An optical encoder sits directly behind a 24 V brake coil in a servo motor, and something between them must keep the coil's stray field from its electronics. Taking the flat back of the brake as datum, the encoder's base clamps down on it with three M3 x 8 screws on a 59 mm circle, through a flange 2 mm thick, and its 21.9 mm pilot must pass through to a seat in the brake. A cap's lip with a 66.6 mm bore comes down round the outside to 0.45 mm from that back; the space is sealed and dry, and 20,000 motors are made a year.

A flat steel washer gives the stray field an easier way round than through the encoder. Galvanised DX51D strip needs no finish after blanking, and its bare cut edges are safe in a dry, sealed space. One compound die pierces and blanks it.

The plate covers as much of the brake as it can. Its outside of 66 mm leaves 0.3 mm to the cap's lip, and its 22.4 mm bore passes the pilot with 0.25 mm all round, so the pilot and not the plate centres the encoder.

It is 1 mm thick. Each millimetre here comes off the thread of the base's screws: 8 - 2 - 1 leaves 5 mm in the brake's body. The three holes of 3.4 mm let those screws hold the plate too, so it needs no fastening of its own.

CAD program (CadQuery, mm):

```python
"""Shield plate. Keeps the brake's field from the encoder."""

import math
import cadquery as cq

CLEARANCE = {2: 2.4, 3: 3.4, 4: 4.5}
BRAKE_PCD = 59
SPACER_ANGLE = 105
SHIELD_T, SHIELD_D, SHIELD_BORE = 1, 66, 22.4


def polar(radius, angle):
    return radius * math.cos(math.radians(angle)), radius * math.sin(math.radians(angle))


def circle_of(diameter, count, start):
    return [polar(diameter / 2, start + 360 * k / count) for k in range(count)]


SPACERS = circle_of(BRAKE_PCD, 3, SPACER_ANGLE)

shield = cq.Workplane("XY").circle(SHIELD_D / 2).circle(SHIELD_BORE / 2).extrude(SHIELD_T)
holes = cq.Workplane("XY").pushPoints(SPACERS).circle(CLEARANCE[3] / 2).extrude(SHIELD_T)

result = shield.cut(holes)
```
